A therapy glove needs a band that holds it on a wrist 180 to 200 mm round and carries a small air box. From the middle of the band's front edge, the box's four studs stand 55 and 79 mm back, 4.5 mm to each side, and pass through plates with 5.2 mm posts. Two padded round plates, 17 mm across, clamp the band there. The box's four screws are driven from below, 16 mm to each side, at 57 and 83 mm back. The glove's back is sewn to the middle 60 mm of the front edge. A hook patch of 17 x 26 mm closes the band, which a helper must open fully to lay in a stiff hand. It is worn indoors against the skin, and 20,000 are made each year.

I cut the cuff from 1.5 mm loop-faced neoprene, because the hook patch then grips at any wrist size and no mating patch is needed. A steel-rule die gives the outline and all six holes in one stroke.

The blank is about 248 mm long. Wrapped, it measures about 205 mm round inside, and its ends overlap by 38 mm under the wrist. A smaller wrist only lengthens the overlap.

The band is 64 mm wide, which is enough for the front pair of studs. The rear pair stands 79 mm back, so a tongue 24 mm wide runs out to 89 mm to carry it. That covers the 17 mm plate and still leaves the rear screws, at 16 mm to each side, open to a driver. The front screws are reached through two 5.5 mm holes in the band. The ends have rounded corners, 16 mm on the outer one.

The part in CadQuery (millimetres):

```python
"""Cuff, drawn closed round the wrist. The middle of its front edge lies at x = 0, y = -52, and its back edge toward -y; the box stands on it at z = 0."""

import cadquery as cq

CLOTH, TAPE = 1.5, 1
CUFF_FRONT, CUFF_WIDE, CUFF_FLAT, CUFF_RADIUS = -52, 64, 19, 20
TONGUE_HALF, TONGUE_END = 12, -141  # the cuff's tongue under the wrist box
STUD_SPAN = 9
HOLE_D = 5.5
BOX_Y = -121
BOX_SCREWS = [(x, y) for y in (12, -14) for x in (-16, 16)]
BOX_PLATES = (14, -10)
STUDS = (-STUD_SPAN / 2, STUD_SPAN / 2)

inner, outer = CUFF_RADIUS, CUFF_RADIUS + (CLOTH + TAPE) / 2  # inner radii of the right and left bends
inner_z, outer_z = -inner - CLOTH, -outer - CLOTH  # heights of the bends' axes
back = CUFF_FRONT - CUFF_WIDE
holes = [(x, BOX_Y + y) for x, y in [*[(x, y) for x in STUDS for y in BOX_PLATES], *BOX_SCREWS[:2]]]  # the box's studs, and a driver's way to its front screws

# the closed band, its left end lapping under its right end
cuff = (
    cq.Workplane("XZ", origin=(0, CUFF_FRONT, 0))
    .moveTo(-CUFF_FLAT, 0)
    .lineTo(CUFF_FLAT, 0)
    .threePointArc((CUFF_FLAT + inner + CLOTH, inner_z), (CUFF_FLAT, 2 * inner_z))
    .lineTo(-CUFF_FLAT, 2 * inner_z)
    .lineTo(-CUFF_FLAT, 2 * inner_z + CLOTH)
    .lineTo(CUFF_FLAT, 2 * inner_z + CLOTH)
    .threePointArc((CUFF_FLAT + inner, inner_z), (CUFF_FLAT, -CLOTH))
    .lineTo(-CUFF_FLAT, -CLOTH)
    .threePointArc((-CUFF_FLAT - outer, outer_z), (-CUFF_FLAT, 2 * outer_z + CLOTH))
    .lineTo(CUFF_FLAT, 2 * outer_z + CLOTH)
    .lineTo(CUFF_FLAT, 2 * outer_z)
    .lineTo(-CUFF_FLAT, 2 * outer_z)
    .threePointArc((-CUFF_FLAT - outer - CLOTH, outer_z), (-CUFF_FLAT, 0))
    .close()
    .extrude(CUFF_WIDE)
)

# rounded corners of the right and left ends
cuff = cuff.edges("|Z").edges("<X").fillet(8)
cuff = cuff.edges("|Z").edges(">X").fillet(16)

tongue = (
    cq.Workplane("XY", origin=(0, TONGUE_END, -CLOTH))
    .box(2 * TONGUE_HALF, back - TONGUE_END, CLOTH, centered=(True, False, False))
    .edges("|Z")
    .edges("<Y")
    .fillet(4)
)
tongue_roots = cq.selectors.BoxSelector(
    (-TONGUE_HALF - 1, back - 1, -CLOTH), (TONGUE_HALF + 1, back + 1, 0)
)
cuff = cuff.union(tongue).edges("|Z").edges(tongue_roots).fillet(2)

result = cuff.cut(
    cq.Workplane("XY").pushPoints(holes).circle(HOLE_D / 2).extrude(-CLOTH)
)
```
